Users of a pedal exerciser, many of them elderly, set its resistance by turning this grip on an M8 x 45 hexagon bolt, whose head is 13 mm across flats and 5.3 mm high. At the tightest setting the underside of the bolt's head is 58.7 mm from the crank's axis, the housing's roof crosses the bolt at about 31 mm, sloping 16.5 degrees from square, and the crank's arms sweep past 46 mm to either side. Turning takes up to 1.7 N m, and 5 N m when somebody forces it, and the product sells 100,000 a year for use indoors.

A grip 50 mm across needs about 34 N on each side for 1.7 N m, which a weak hand can manage, and it stays 21 mm clear of the crank's arms. Three hollows, about 9 mm deep, leave lobes for the fingers to push on.

The knob is moulded over the bolt's head in PA6-GF30, so there is no joint to work loose. At 5 N m the head's flats press on the plastic with roughly 22 MPa, well within what this grade takes.

A solid knob would sink and cool slowly. This one is a shell with 2.4 mm walls, open below, with three 1.7 mm ribs running into the lobes. The hub round the bolt is cored by a ring groove under the head. It reaches 7 mm below the skirt and holds 15 mm of the shank, yet stays about 10 mm clear of the roof.

The model, in FreeCAD:

```python
"""Knob. z runs outward along the bolt from the hub's lower end, which lies 43.5 mm (KNOB_AT) from the crank's axis at the tightest setting."""

import math
import FreeCAD as App
import Part
from FreeCAD import Vector

SHEET = 2.28
PAD_Z = 9.5
LEAF_T = 1.9
STUD_L = 45
KNOB_AT = 43.5
KNOB_R, KNOB_SKIRT, KNOB_CROWN, KNOB_H, KNOB_WALL = 25, 7, 85, 23.3, 2.4
STUD_HEAD = PAD_Z + SHEET + LEAF_T + STUD_L

ORIGIN = Vector(0, 0, 0)
Z = Vector(0, 0, 1)


def lean(height, angle):
    """How far a wall drafted by angle leans in over height."""
    return height * math.tan(math.radians(angle))


def polar(r, angle):
    a = math.radians(angle)
    return Vector(r * math.cos(a), r * math.sin(a), 0)


def lobes(inset):
    rim = KNOB_R - inset
    corner = 7 - inset
    # the corner arcs keep their centres whatever the inset
    corner_at = KNOB_R - 7
    scoop_at = KNOB_R + 19
    reach = 28 + 7
    swing = math.acos((corner_at**2 + scoop_at**2 - reach**2) / (2 * corner_at * scoop_at))
    flank = math.degrees(math.asin(corner_at * math.sin(swing) / reach))
    swing = math.degrees(swing)

    edges = []
    for angle in (90, 210, 330):
        c1 = polar(corner_at, angle - swing)
        c2 = polar(corner_at, angle + swing)
        p1 = polar(rim, angle - swing)
        p2 = c1 + polar(corner, angle + flank)
        p3 = c2 + polar(corner, angle - flank)
        p4 = polar(rim, angle + swing)
        p5 = polar(rim, angle + 120 - swing)
        edges += [
            Part.Arc(p1, c1 + polar(corner, angle + (flank - swing) / 2), p2).toShape(),
            Part.Arc(p2, polar(scoop_at - 28 - inset, angle), p3).toShape(),
            Part.Arc(p3, c2 + polar(corner, angle + (swing - flank) / 2), p4).toShape(),
            Part.Arc(p4, polar(rim, angle + 60), p5).toShape(),
        ]
    return Part.Wire(edges)


def knob_body(inset=0):
    bottom = lobes(inset).translated(Vector(0, 0, KNOB_SKIRT))
    top = lobes(inset + lean(KNOB_H, 1.5)).translated(Vector(0, 0, KNOB_SKIRT + KNOB_H))
    # turned so that the sphere's seam and poles stay clear of the crown
    crown = Part.makeSphere(KNOB_CROWN - inset).rotated(ORIGIN, Vector(0, 1, 0), 90)
    crown = crown.translated(Vector(0, 0, KNOB_H - KNOB_CROWN))
    body = Part.makeLoft([bottom, top], True, True).common(crown)
    if not inset:
        edges = [e for f in body.Faces if isinstance(f.Surface, Part.Sphere) for e in f.Edges]
        body = body.makeFillet(2.5, edges)
    return body


def make_knob_stud():  # ISO 4017 M8
    shank = Part.makeCylinder(4, STUD_L, Vector(0, 0, -STUD_L))
    corner_r = 13 / math.cos(math.radians(30)) / 2
    hexagon = Part.makePolygon([polar(corner_r, 60 * i) for i in range(6)] + [polar(corner_r, 0)])
    return Part.Face(hexagon).extrude(Vector(0, 0, 5.3)).fuse(shank)


def rib_outline(length, width, z):
    x, y = length / 2, width / 2
    corners = [(-x, -y), (x, -y), (x, y), (-x, y), (-x, -y)]
    return Part.makePolygon([Vector(17 + a, b, z) for a, b in corners])


body = knob_body()

# hub, cored by a ring groove under the stud's head
hub_points = [(0, 0), (6.5, 0), (6.7, 12), (8.6, 12), (8.8, 2), (10.5, 2), (10.8, KNOB_H - 2), (0, KNOB_H - 2), (0, 0)]
hub = Part.Face(Part.makePolygon([Vector(x, 0, z) for x, z in hub_points])).revolve(ORIGIN, Z, 360)

# ribs into the lobes
rib_h = KNOB_H - KNOB_SKIRT - 2
rib_lean = lean(rib_h, 0.6)
rib = Part.makeLoft(
    [
        rib_outline(15, 1.7, KNOB_H),
        rib_outline(15 - 2 * rib_lean, 1.7 - 2 * rib_lean, KNOB_H - rib_h),
    ],
    True,
    True,
)

# the ribs are left standing in the hollow, so they end at the wall
hollow = knob_body(KNOB_WALL)
for angle in (30, 150, 270):
    hollow = hollow.cut(rib.rotated(ORIGIN, Z, angle))

knob = body.cut(hollow).fuse(hub)
knob = knob.cut(make_knob_stud().translated(Vector(0, 0, STUD_HEAD - KNOB_AT)))

result = knob
Part.show(result)
```
